A stepper motor has to hang beside a spindle housing, on a plate that also keeps the housing's rear bearing in its seat. Taking the spindle's axis and the housing's rear face as datum, the housing is 70 mm wide with M5 threads ±27 mm across and ±26 mm up; the bearing's 55 mm outer ring ends flush with the face; a turning 46 mm pulley hub passes through the plate; and the pulley's 104 mm disc starts 9.2 mm behind the face and its belt 12 mm. The motor lies on the housing's side, level with the spindle and 78.5 mm from it, has 5 mm holes on a 47.14 mm square and a 38.1 mm pilot, pulls with up to 222 N toward the spindle, and must slide at least 1 mm in and 4 mm out with its bolts in reach of a spanner while the belt is on; 1,500 a year, for dry dusty use.

One flat plate can do both jobs, so I mill it in one set-up from 6061-T6 flat bar, 149 × 70 × 8 mm.

The bore round the hub is 50 mm. That clears the turning hub by 2 mm all round and still covers 2.5 mm of the bearing's outer ring.

To tighten the belt, the pilot hole and the four bolt holes are slots with 6 mm of travel: 1.5 mm inward to slip the belt on, 4.5 mm outward to stretch it. The pilot slot is 38.3 mm wide, so the motor stays level as it slides.

The motor's bolts have their heads on the belt side, where a spanner reaches them. With a 1 mm washer and a 3.5 mm head they would stand at 12.5 mm and foul the belt. Recesses 2 mm deep bring them down to 10.5 mm, 1.5 mm clear. The four screws into the housing are sunk 3 mm, below the plate's face.

The part in build123d (millimetres):

```python
"""Motor plate."""

from build123d import *

CLEAR = {3: 3.4, 5: 5.5, 8: 9}  # ISO 273 clearance holes
BLOCK_W = 70
PLATE_SCREWS = [(x, z) for x in (-27, 27) for z in (-26, 26)]  # M5, from the axis
PLATE_L, PLATE_H, PLATE_T = 149, 70, 8
PLATE_BORE = 50  # traps the rear bearing
PLATE_SINK_D, PLATE_SINK = 10, 3  # the screws' heads lie below the pulley
MOTOR_X = 78.5
SLACKEN, TAKE_UP = 1.5, 6  # the motor's travel toward the spindle, and all of it
SLOTS_X = MOTOR_X - SLACKEN + TAKE_UP / 2
WASHER_SLOT = 10.5
WASHER_SUNK = 2
PILOT_SLOT = 38.3  # NEMA 23 mount, drawn out into a slot to tighten the belt
MOTOR_HOLES = 47.14

with BuildPart() as plate:
    with BuildSketch():
        with Locations(((PLATE_L - BLOCK_W) / 2, 0)):
            Rectangle(PLATE_L, PLATE_H)
        Circle(PLATE_BORE / 2, mode=Mode.SUBTRACT)
        with Locations((SLOTS_X, 0)):
            SlotCenterToCenter(TAKE_UP, PILOT_SLOT, mode=Mode.SUBTRACT)
            with GridLocations(MOTOR_HOLES, MOTOR_HOLES, 2, 2):
                SlotCenterToCenter(TAKE_UP, CLEAR[5], mode=Mode.SUBTRACT)
    extrude(amount=PLATE_T)
    with BuildSketch(Plane.XY.offset(PLATE_T)):
        with Locations((SLOTS_X, 0)), GridLocations(MOTOR_HOLES, MOTOR_HOLES, 2, 2):
            SlotCenterToCenter(TAKE_UP, WASHER_SLOT)
    extrude(amount=-WASHER_SUNK, mode=Mode.SUBTRACT)
    with Locations((0, 0, PLATE_T)), Locations(*PLATE_SCREWS):
        CounterBoreHole(CLEAR[5] / 2, PLATE_SINK_D / 2, PLATE_SINK)

result = plate.part
```
